A drill's motor drives an idler by one Z-section V-belt (10 x 6 mm), and the idler drives the spindle by another. Design the idler's pulley.

All pulleys have four grooves, 13 mm apart. From the bottom up, the pitch diameters are 101, 84, 67 and 50 mm on the motor, and 126, 109, 92 and 75 mm on the spindle. Either belt must fit any of its levels without a change of length. The motor runs at 1,400 rpm, and the slowest spindle speed should be about 320 rpm. At that speed 550 W pass through.

The pulley turns on a fixed 15 mm pin, with 52 mm between the pin's collar and its circlip, in two 6202 bearings (15 x 35 x 11). A 19 mm spacer parts their inner rings. 2,000 a year.

One belt length fits every level if the two diameters add up to the same sum. Both neighbours shrink by 17 mm a level, so the idler grows by 17 mm, 51 mm in all. For 320 rpm, 1,400 x 50/126 x (smallest/largest) gives a ratio of 0.576. Together that makes 69, 86, 103 and 120 mm, with the small step at the bottom.

The grooves are 10 mm wide at the top and 9.5 mm deep. The three larger steps have 38° between their flanks, but on pitch diameters up to 80 mm a Z belt needs 34°, so the 69 mm step has that. At 38° its groove would be 4° too wide: the belt would bear on only part of its flanks there, and slip and wear sooner, just where the slowest speed pulls hardest. The four steps fill the 52 mm on the pin. Each end has a 35 mm bearing seat 11 mm deep. Between them a 30 mm bore leaves shoulders for the outer rings and clears the spacer.

I gravity die cast it in aluminium A356 and turn bore and grooves, so that they run true together. The large end is hollowed 22 mm deep round a 47 mm hub. This saves mass and evens out the walls; about 6 mm remains under the largest groove.

The part in FreeCAD (millimetres):

```python
"""Idler pulley, drawn upside down: the large end lies at z = 0, and the small step, which is at the bottom on the pin, is on top."""

import FreeCAD as App
import Part
from FreeCAD import Vector
from math import radians, tan

SNUG = 0.02
BEARINGS = {6001: (12, 28, 8, 17.1), 6005: (25, 47, 12, 32), 6202: (15, 35, 11, 21.4), 6904: (20, 37, 9, 25.5)}  # bore, outside, width, inner ring
IDLER_STEPS = (120, 103, 86, 69)
STEP_H = 13
PULLEY_H = 4 * STEP_H
BELT_W = 10
BELT_OUT = 2.5
VEE_DEEP = 9.5
VEE = tan(radians(19))
VEE_SMALL = tan(radians(17))  # for pitch diameters up to 80
IDLER_BORE = 30
IDLER_HUB = 47


def turn(points):
    """Revolves (diameter, height) corners about Z."""
    corners = [Vector(d / 2, 0, z) for d, z in points]
    profile = Part.Face(Part.makePolygon(corners + corners[:1]))
    return profile.revolve(Vector(0, 0, 0), Vector(0, 0, 1), 360)


def pulley_rim(steps):
    """The outline of a stepped pulley with a Z groove in each step."""
    points = []
    for k, d in enumerate(steps):
        vee = VEE if d > 80 else VEE_SMALL
        top, mid, root = d + 2 * BELT_OUT, (k + 0.5) * STEP_H, BELT_W / 2 - VEE_DEEP * vee
        points += [
            (top, k * STEP_H),
            (top, mid - BELT_W / 2),
            (top - 2 * VEE_DEEP, mid - root),
            (top - 2 * VEE_DEEP, mid + root),
            (top, mid + BELT_W / 2),
            (top, (k + 1) * STEP_H),
        ]
    return points


def pulley_recess(steps, hub):
    """The hollow that is cast into a pulley's large end."""
    deep = (steps[0] - hub - 36) * 0.6
    recess = turn([(steps[0] - 22, 0), (hub + 14, deep), (hub + 0.1 * deep, deep), (hub, 0)])
    rims = [e for e in recess.Edges if isinstance(e.Curve, Part.Circle) and abs(e.Curve.Center.z - deep) < 1e-4]
    return recess.makeFillet(3, [max(rims, key=lambda e: e.Curve.Radius)])


def idler_blank():
    _, d, w, _ = BEARINGS[6202]
    seat, edge = d - SNUG, 0.5
    bore = [
        (seat + 2 * edge, PULLEY_H),
        (seat, PULLEY_H - edge),
        (seat, PULLEY_H - w),
        (IDLER_BORE, PULLEY_H - w),
        (IDLER_BORE, w),
        (seat, w),
        (seat, edge),
        (seat + 2 * edge, 0),
    ]
    return turn(pulley_rim(IDLER_STEPS) + bore)


result = idler_blank().cut(pulley_recess(IDLER_STEPS, IDLER_HUB))
Part.show(result)
```
